This axle carries two free-running wheels of a pool cleaner. All positions are measured from its middle.

- It rests in 10.2 mm holes in the body, 119 mm to each side; the front axle's are slots of the same height.
- The plastic wheel hubs have 8.25 mm bores and reach from 125 to 144 mm. They must turn freely, with a little end play.
- An M4 x 10 screw with a 12 mm washer, 1 mm thick, keeps each wheel on.
- A 4 mm grooved pin, pressed in vertically at the middle, holds the axle in place.
- Worst load: standing on land full of water, 25 N on each wheel, acting at 142 mm.
- It lives in chlorinated water without any care, and wet hubs run directly on it.
- Two per machine, or 60,000 a year.

The body's holes set a 10 mm rod and the hubs an 8 mm journal, so the shape is a plain turned bar with a step at each end. The steps lie at 124.7 mm and the ends at 144.3 mm. The hub has 19 mm between its faces and the journal is 19.6 mm long, which gives 0.6 mm of end play. The washer bears on the axle's end, so tightening the screw can't clamp the wheel.

Each end is tapped M4, 11 mm deep, for the 9 mm of screw that passes the washer.

The weakest place is the 4 mm cross hole. The moment there is 25 x (142 - 119) = 575 N mm, and the drilled section has about 40 mm³, so the stress is 14 MPa. Strength isn't the issue; corrosion is, and that calls for stainless steel 316. Chamfers at steps and ends help the axle through its holes and the wheels onto it.

The part in build123d (millimetres):

```python
"""Axle. Along z, with its middle at 0."""

import math
from build123d import *

CUT = Mode.SUBTRACT
ROD_D, JOURNAL_D, ROD_SHOULDER_Y, ROD_END_Y = 10, 8, 124.7, 144.3
ROD_TAP_D = 4
ROD_TAP_DEPTH = 11
ROD_DRILL_DEPTH = 15
LOCK_D = 4


def tan(degrees):
    return math.tan(math.radians(degrees))


def spot(u, v, level, axis):
    """A point of a sketch that lies square to the axis: (y, z) for x, (x, z) for y, (x, y) for z."""
    return Vector({"x": (level, u, v), "y": (u, level, v), "z": (u, v, level)}[axis])


def flanked(half):
    """Corners of one side, and their images across u = 0."""
    return [*half, *((-u, v, *r) for u, v, *r in reversed(half) if u)]


def contour(corners, level=0, axis="z", grow=0):
    """A closed outline through corners (u, v, radius), moved outward by grow."""
    points = [Vector(c[0], c[1]) for c in corners]
    hand = math.copysign(1, sum(a.cross(b).Z for a, b in zip(points, points[1:] + points[:1])))
    bends = []
    for k, (p, corner) in enumerate(zip(points, corners)):
        come, go = (p - points[k - 1]).normalized(), (points[(k + 1) % len(points)] - p).normalized()
        p = p + Vector(come.Y + go.Y, -come.X - go.X) * (hand * grow / (1 + come.dot(go)))
        if len(corner) > 2 and corner[2]:
            radius = max(corner[2] + grow * math.copysign(1, hand * come.cross(go).Z), 0.2)
            half = math.acos(come.dot(go)) / 2
            leg = radius * math.tan(half)
            bend = [p - come * leg, p + (go - come).normalized() * (radius / math.cos(half) - radius), p + go * leg]
        else:
            bend = [p]
        bends.append([spot(q.X, q.Y, level, axis) for q in bend])
    edges = []
    for bend, following in zip(bends, bends[1:] + bends[:1]):
        edges += [Edge.make_three_point_arc(*bend)] if len(bend) > 1 else []
        edges.append(Edge.make_line(bend[-1], following[0]))
    return Wire(edges)


def peg(at, d, start, end, draft=0, axis="z"):
    """A round boss or hole, d across at start."""
    plane = Plane(spot(*at, start, axis), z_dir=spot(0, 0, end - start, axis))
    length = abs(end - start)
    return Solid.make_cone(d / 2, d / 2 - tan(draft) * length, length, plane) if draft else Solid.make_cylinder(d / 2, length, plane)


def turned(profile):
    """The outline (radius, z, corner radius) revolved about z."""
    return Solid.revolve(Face(contour(profile, 0, "y")), 360, Axis.Z)


r, j = ROD_D / 2, JOURNAL_D / 2
half = [(ROD_SHOULDER_Y - 0.4, r), (ROD_SHOULDER_Y, r - 0.4), (ROD_SHOULDER_Y, j), (ROD_END_Y - 0.5, j), (ROD_END_Y, j - 0.5), (ROD_END_Y, 0)]
with BuildPart() as axle:
    add(turned([(radius, z) for z, radius in flanked(half)]))
    for s in (1, -1):
        add(peg((0, 0), ROD_TAP_D, s * ROD_END_Y, s * (ROD_END_Y - ROD_TAP_DEPTH)), mode=CUT)
        add(peg((0, 0), ROD_TAP_D - 0.7, s * ROD_END_Y, s * (ROD_END_Y - ROD_DRILL_DEPTH)), mode=CUT)
    add(peg((0, 0), LOCK_D, -ROD_D, ROD_D, axis="y"), mode=CUT)

result = axle.part
```
